- Job: hold a servo motor's four M5 × 16 screws from inside a belt housing, and slide with the motor while the belt is tensioned.
- Datum: the motor's axis at the inner face of the housing's 5 mm front wall; y up, mm.
- Screws at (±33.6, ±33.6), through a 4 mm motor flange and the wall. Their slots are 5.5 wide and 7.8 long, and should be closed from inside.
- Travel: 1.5 down, 0.8 up.
- Housing inside: side walls at x = ±38.3, ceiling at y = 38.6, upper corner radii 5.5.
- Two bosses of 4 radius hang from the ceiling at (±20, 36.8); two more stand at (±37, −48.9). All four run into the ceiling or side wall with 5.5 radii.
- A 35 mm pulley flange passes through on the axis when the motor is fitted.
- Nobody can hold a nut in there.
- 300 a year.

Four loose nuts could not be held, so one plate carries all four threads. The housing's walls guide it: at 76.2 mm wide it has 0.2 mm of play each side, and it cannot turn as the screws are tightened.

It is S235 steel, laser cut, then drilled and tapped in a jig. The screws have 16 − 4 − 5 = 7 mm left behind the wall, so a 5 mm plate is threaded through its full thickness. Aluminium would give weaker threads at that depth.

The plate reaches 37.6 mm up and 39.5 down. That covers the slots once the belt is tight and leaves 0.2 mm under the ceiling at the top of the travel.

A 54 mm gap in the upper edge clears the two ceiling bosses. The radii at their roots reach x = ±28.8, so the gap's corners are rounded by 2 mm to clear them at the top of the travel. It runs into a 67 mm opening, through which the pulley passes easily.

The model, in FreeCAD:

```python
"""Motor plate. Takes the motor's screws and closes their slots from inside. The housing's walls guide it as it slides with the motor.

z = 0 is the plate's rear face; its front face, at z = 5, lies on the housing's front wall."""

import math
import FreeCAD as App
import Part
from FreeCAD import Vector

M5_D = 5
BLOCK_W = 82.6
HOUSING_WALL = 3
MOTOR_PCD = 95  # the usual servo flange with a 95 bolt circle, a 50 pilot and a 14 x 30 shaft
MOTOR_BOLTS = MOTOR_PCD / math.sqrt(2)
MOTOR_HOLES = [(x * MOTOR_BOLTS / 2, y * MOTOR_BOLTS / 2) for y in (1, -1) for x in (1, -1)]
PLATE_T, PLATE_R, PLATE_BORE, PLATE_GAP, PLATE_PLAY = 5, 5.5, 67, 54, 0.2
PLATE_W, PLATE_ABOVE, PLATE_BELOW = BLOCK_W - 2 * (HOUSING_WALL + PLATE_PLAY), 37.6, 39.5


def motor_plate_outline():
    w, g, r = PLATE_W / 2, PLATE_GAP / 2, PLATE_BORE / 2
    y = math.sqrt(r**2 - g**2)  # where the gap's sides meet the bore
    sides = Part.makePolygon([
        Vector(-g, y, 0),
        Vector(-g, PLATE_ABOVE, 0),
        Vector(-w, PLATE_ABOVE, 0),
        Vector(-w, -PLATE_BELOW, 0),
        Vector(w, -PLATE_BELOW, 0),
        Vector(w, PLATE_ABOVE, 0),
        Vector(g, PLATE_ABOVE, 0),
        Vector(g, y, 0),
    ])
    bore = Part.Arc(Vector(g, y, 0), Vector(0, -r, 0), Vector(-g, y, 0)).toShape()
    return Part.Face(Part.Wire(sides.Edges + [bore]))


def upright_edges(shape, x):
    return [e for e in shape.Edges
            if abs(e.CenterOfMass.z - PLATE_T / 2) < 0.01 and abs(abs(e.CenterOfMass.x) - x) < 0.01]


plate = motor_plate_outline().extrude(Vector(0, 0, PLATE_T))
plate = plate.makeFillet(PLATE_R, upright_edges(plate, PLATE_W / 2))
plate = plate.makeFillet(2, upright_edges(plate, PLATE_GAP / 2))
for x, y in MOTOR_HOLES:
    plate = plate.cut(Part.makeCylinder(M5_D / 2, PLATE_T + 2, Vector(x, y, -1)))

result = plate
Part.show(result)
```
